This removable panel covers the lamp hatch in the top of a laboratory instrument. Datum: x from its left edge, y from its front edge, z from the deck's highest point, at y 140.

- The deck below is an arc of 1,231 mm radius; a 3.2 mm high frame bounds the panel at y 193.5 and, on the right, in a slight curve from x 193 in front to x 201 at the rear.
- The fixed panel on its left rises 8.2 mm above the deck at x 0. The surface should run on from there and meet the frame's height at the right.
- It is held by two rubber grommets, bore 8 mm, at (30, 160) and (130, 160), with lower ends at z -4.5.
- At the first grommet it must hold a switch lever down at z -7.8, and free it when removed.
- A neighbour's tab enters from the left at y 22 to 38, up to x 12, top at z -1.8, with a screw head at x 7 up to z 0.6.
- Users remove it from the rear with a flat blade.
- Warm air below; flame-retardant; 3,000 a year.

The panel must follow two curved neighbours, clip in without tools and work a switch. Injection moulding in PC-ABS V0 gives all of that in one piece and is flame-retardant.

It is a 2.5 mm shell with 1° of draft on its skirts. Its underside is trimmed to the deck's arc, so it rests all round. The top is crowned to continue the left panel.

Two 8 mm pegs enter the grommets. Each has an 8.4 mm bead that catches just below the rubber, and a tapered end that finds the bore. Both end at z -7.8, where the first holds the lever down. A 5 mm core from below leaves peg walls of about 1.5 mm, which limits sink marks in the visible top. The bead is an undercut of 0.2 mm all round, 5% of the peg's diameter, and PC-ABS can be stripped off steel at about 2%. A plain pull would tear it, so the mould needs two lifters round each peg. Near their split line they clear the bead only after √(4.2² − 4²) = 1.3 mm, so each must move 1.5 mm aside.

One notch in the left skirt passes the tab. Another in the rear skirt, at x 50, leaves about 1.8 mm above the frame for the blade.

A plain underside would clear the tab's screw head by only 0.05 mm, less than moulding can hold, so the panel might rest on the screw. A recess in the underside at (7, 30), 8 mm across and 0.5 mm deep, widens the gap to 0.55 mm and leaves the skin 2 mm thick there.

CAD program (build123d, mm):

```python
"""Lamp panel. The brief's datum lies at (0, 10, 204.8) here."""

from functools import cache
from math import radians, sqrt, tan
from build123d import *

FIELD = (201, -168, 203, 890, 2900, 25, 5)  # inside the deck's frame
WIDEST_Y = 230
SKIN = 2.5
ARC_R, APEX_Y, APEX_Z = 1230, 150, 204  # an arc 0.8 under the deck's surface; levels are measured from it
ARC_CENTRE = (0, APEX_Y, APEX_Z - ARC_R)
FRAME = 4
BEZEL = 0.8
CROWN = 9
PANEL_Y = 10
PEGS, PEG_D, BEAD_D, PEG_END, PRY_X = [(30, 170), (130, 170)], 8, 8.4, 197, 50
GUIDE_TAB = (7, 40)
TAB_W = 16
CUT, KEEP = Mode.SUBTRACT, Mode.INTERSECT


def arc_z(y, level=0):
    return ARC_CENTRE[2] + sqrt((ARC_R + level) ** 2 - (y - APEX_Y) ** 2)


TAB_Z = round(arc_z(GUIDE_TAB[1], BEZEL) + 1)


def plan(outline, inset=0):
    half, front, rear, bow, flank, r_front, r_rear = outline
    with BuildSketch() as sketch:
        with Locations((0, rear - inset - 300)):
            Rectangle(600, 600)
        with Locations((0, front + bow)):
            Circle(bow - inset, mode=KEEP)
        for side in (-1, 1):
            with Locations(Location((side * (half - flank), WIDEST_Y), 90)):
                Circle(flank - inset, mode=KEEP)
        fillet(sketch.vertices().sort_by(Axis.Y)[:2], r_front - inset)
        fillet(sketch.vertices().sort_by(Axis.Y)[-2:], max(r_rear - inset, 2))
    return sketch.face()


def rect(x0, x1, y0, y1, r=0):
    with BuildSketch() as sketch:
        with Locations(((x0 + x1) / 2, (y0 + y1) / 2)):
            RectangleRounded(x1 - x0, y1 - y0, r) if r else Rectangle(x1 - x0, y1 - y0)
    return sketch.face()


def patch(at, w, h, r=0):
    return rect(at[0] - w / 2, at[0] + w / 2, at[1] - h / 2, at[1] + h / 2, r)


def prism(face, z0, z1, draft=0):
    """The face, extruded from z0 to z1; it narrows toward z1."""
    face, way = face if face.normal_at().Z > 0 else -face, (0, 0, abs(z1 - z0))
    solid = Solid.extrude_taper(face, way, draft) if draft else Solid.extrude(face, way)
    return Pos(0, 0, z0) * (solid if z1 > z0 else solid.mirror(Plane.XY))


def pins(points, d, z0, z1, draft=0):
    """Round bosses or holes, d across at z0; they narrow toward z1."""
    h, planes = abs(z1 - z0), [Plane((x, y, z0), (1, 0, 0), (0, 0, z1 - z0)) for x, y in points]
    return [Solid.make_cone(d / 2, d / 2 - h * tan(radians(draft)), h, p) if draft else Solid.make_cylinder(d / 2, h, p) for p in planes]


@cache
def below(level):
    """All that lies under a level of the top's arc."""
    with BuildPart() as part:
        with BuildSketch(Plane.YZ):
            with BuildLine():
                arc = ThreePointArc(*[(y, arc_z(y, level)) for y in (-320, 0, 320)])
                Polyline(arc @ 1, (320, 0), (-320, 0), arc @ 0)
            make_face()
        extrude(amount=340, both=True)
    return part.part


@cache
def crown(depth):
    """All that lies just under the crowned top of the rear panels."""
    edge, middle, half = ARC_R + FRAME - depth, ARC_R + CROWN - depth, FIELD[0] + 2
    with BuildPart() as part:
        with BuildSketch(Plane.XZ.rotated((-4, 0, 0))):
            with BuildLine():
                Bezier((-half, edge), (0, 2 * middle - edge), (half, edge))
                Polyline((half, edge), (half, edge - 30), (-half, edge - 30), (-half, edge))
            make_face()
        revolve(axis=Axis.X, revolution_arc=14)
    return Pos(ARC_CENTRE) * part.part


def panel_form(side, depth):
    x0, x1 = sorted((side * (0.1 + depth), side * 300))
    return prism((plan(FIELD, depth) & rect(x0, x1, PANEL_Y + depth, 300)).face(), 192, 220, 1) & crown(depth)


def panel_notches():
    # One passes the left panel's tab, and at the other it is levered off
    return [prism(patch((0, GUIDE_TAB[1]), 10, TAB_W + 3.5), 190, TAB_Z + 2.3, 4), prism(patch((PRY_X, FIELD[2]), 18, 10), 190, APEX_Z + 4.7, 4)]


with BuildPart() as part:
    add(panel_form(1, 0))
    add(panel_form(1, SKIN), mode=CUT)
    add(below(BEZEL), mode=CUT)
    add(panel_notches(), mode=CUT)
    add(pins([GUIDE_TAB], 8, 200, 216)[0] & crown(SKIN - 0.5), mode=CUT)  # recess over the tab's screw head
    for peg in pins(PEGS, PEG_D, PEG_END + 2, 216, -0.5):
        add(peg & crown(1))
    add(pins(PEGS, BEAD_D, PEG_END + 2.5, PEG_END, 12) + pins(PEGS, BEAD_D, PEG_END + 2.5, PEG_END + 3.2, 20))  # beads that catch under the grommets
    for core in pins(PEGS, 5, PEG_END, 216, 0.5):
        add(core & crown(SKIN + 0.2), mode=CUT)

result = part.part
```
